Four 1 mm insulated leads, side by side at 1.6 mm pitch, leave a small motor through a notch in its cast rear cover; this part closes the notch and takes the pull on the harness. Heights are from the cover's open rim. The notch is 5.4 mm high and 9.6 wide at the outer face, 14.05 mm from the motor's axis, and it widens inward by 10° a side through a wall about 1.2 mm thick. The leads lie at 4.55 mm. Inside, a circuit board between 3.25 and 4.05 mm ends in a tongue 7.2 wide, whose shoulders are 11 mm from the axis and whose tip is at 12.3. The board lies on the windings' plastic insulator, which reaches out to 12.5. The windings nearby reach 115 °C. It goes on along the leads before the cover is fitted, 3,000 times a year.

Heat from the windings and a need to squeeze the leads point to silicone, moulded with four pins that form the lead holes. The holes are 0.8 mm for 1 mm leads, so they grip without a clamp.

The body fills the notch's wedge: pulled outward, it jams. Outside, a flange of 12 × 5.8 mm and 2.5 thick covers the notch's edges and stops the grommet from being pushed in.

Inside, two ears spread to the same 12 mm behind the cover's wall. The board's tongue stands between them with 0.1 mm of play, so a hard pull cannot fold them together and draw them through.

CAD program (OpenSCAD, mm):

```openscad
// Lead grommet. Fills the notch in the rear cover, or bell, and grips the four leads.
//
// The cover's open rim lies on z = 0, the motor's axis is z, and y points out through the notch.

$fn = 96;
eps = 0.001;

FRAME = 28.1;  // across the bells at their rims
REAR_H = 6.4;
CORE_DRAFT = 3;  // inside the bells
CAST_R = 0.6;
BELL_ROOM = 25.7;  // octagon round the end turns
BELL_ROOM_R = 2;
REAR_FLOOR = 1;
NOTCH_W = 9.6;  // lead exit, at the outside
NOTCH_WEDGE = 10;  // its sides widen inward
POLES = 8;
RIM_W = 25;  // across the windings' insulator
FLANGE_H = 3.25;
BOARD_T = 0.8;
BOARD_W = 24.6;
BOARD_R = 1;
BOARD_Z = REAR_H - FLANGE_H - BOARD_T;  // from the cover's rear face, like LEAD_Z
TONGUE_W = 7.2;  // carries the leads' pads, and the grommet sits on it
TONGUE_ROOT = 11;
TONGUE_R = 0.5;
LEAD_X = [2.4, 0.8, -0.8, -2.4];  // phase B', B, A', A
LEAD_D = 1;  // 26 AWG, 125 C
LEAD_GRIP_D = 0.8;  // the grommet's holes squeeze the leads
LEAD_Z = BOARD_Z - LEAD_D / 2;
GROMMET_W = 12;  // its flange outside the bell
GROMMET_H = 5.8;
GROMMET_LIP = 2.5;
GROMMET_PLAY = 0.1;  // between its ears and the board

inside = RIM_W / 2 + GROMMET_PLAY;

module rounded_rectangle(w, h, r) {
    offset(r = r) square([w - 2 * r, h - 2 * r], center = true);
}

module octagon(across, radius) {
    offset(r = radius)
        rotate(180 / POLES)
            circle(r = (across / 2 - radius) / cos(180 / POLES), $fn = POLES);
}

// The room for the end turns, inside a bell's wall.
module bell_room(depth) {
    steps = 24;
    module layer(z, inset) {
        translate([0, 0, z - eps])
            linear_extrude(eps)
                octagon(BELL_ROOM - 2 * inset, BELL_ROOM_R - inset);
    }
    hull() {
        layer(0, 0);
        for (i = [0 : steps]) {
            a = CORE_DRAFT + (90 - CORE_DRAFT) * i / steps;
            layer(depth - CAST_R + CAST_R * sin(a),
                  (depth - CAST_R) * tan(CORE_DRAFT) + CAST_R / cos(CORE_DRAFT) - CAST_R * cos(a));
        }
    }
}

// The wedge-shaped lead exit in the rear bell's wall.
module lead_notch(reach = FRAME) {
    inner = BELL_ROOM / 2 - 1;
    outer = FRAME / 2;
    wide = NOTCH_W / 2 + (outer - inner) * tan(NOTCH_WEDGE);
    polygon([
        [wide, inner], [NOTCH_W / 2, outer + 0.1], [NOTCH_W / 2, reach],
        [-NOTCH_W / 2, reach], [-NOTCH_W / 2, outer + 0.1], [-wide, inner]
    ]);
}

module board_outline(play = 0) {
    difference() {
        octagon(BOARD_W + 2 * play, BOARD_R);
        for (side = [-1, 1])
            translate([side * (TONGUE_W + 2 * play + BOARD_W) / 2, TONGUE_ROOT + play + BOARD_W / 2])
                rounded_rectangle(BOARD_W, BOARD_W, TONGUE_R);
    }
}

// Fills the notch between the insulator and the flange.
module wedge() {
    depth = REAR_H - REAR_FLOOR;
    module layer(z, inset) {
        translate([0, 0, z])
            linear_extrude(eps)
                intersection() {
                    offset(delta = -inset) lead_notch();
                    translate([-FRAME / 2, inside])
                        square([FRAME, FRAME / 2 - inside + eps]);
                }
    }
    hull() {
        layer(0, 0);
        layer(depth - eps, depth * tan(CORE_DRAFT));
    }
}

// Two ears lie behind the wall; the board's tongue stands between them, so a pull can't fold them in
module ears() {
    difference() {
        intersection() {
            bell_room(REAR_H - REAR_FLOOR);
            translate([-GROMMET_W / 2, TONGUE_ROOT, FLANGE_H + GROMMET_PLAY])
                cube([GROMMET_W, FRAME / 2 - TONGUE_ROOT, REAR_H]);
        }
        linear_extrude(REAR_H) board_outline(GROMMET_PLAY);
    }
}

module flange() {
    translate([0, FRAME / 2 + GROMMET_LIP, REAR_H / 2])
        rotate([90, 0, 0])
            linear_extrude(GROMMET_LIP)
                rounded_rectangle(GROMMET_W, GROMMET_H, 1);
}

difference() {
    union() {
        ears();
        wedge();
        flange();
    }
    for (x = LEAD_X)
        translate([x, 0, REAR_H - LEAD_Z])
            rotate([-90, 0, 0])
                cylinder(d = LEAD_GRIP_D, h = FRAME);
}
```
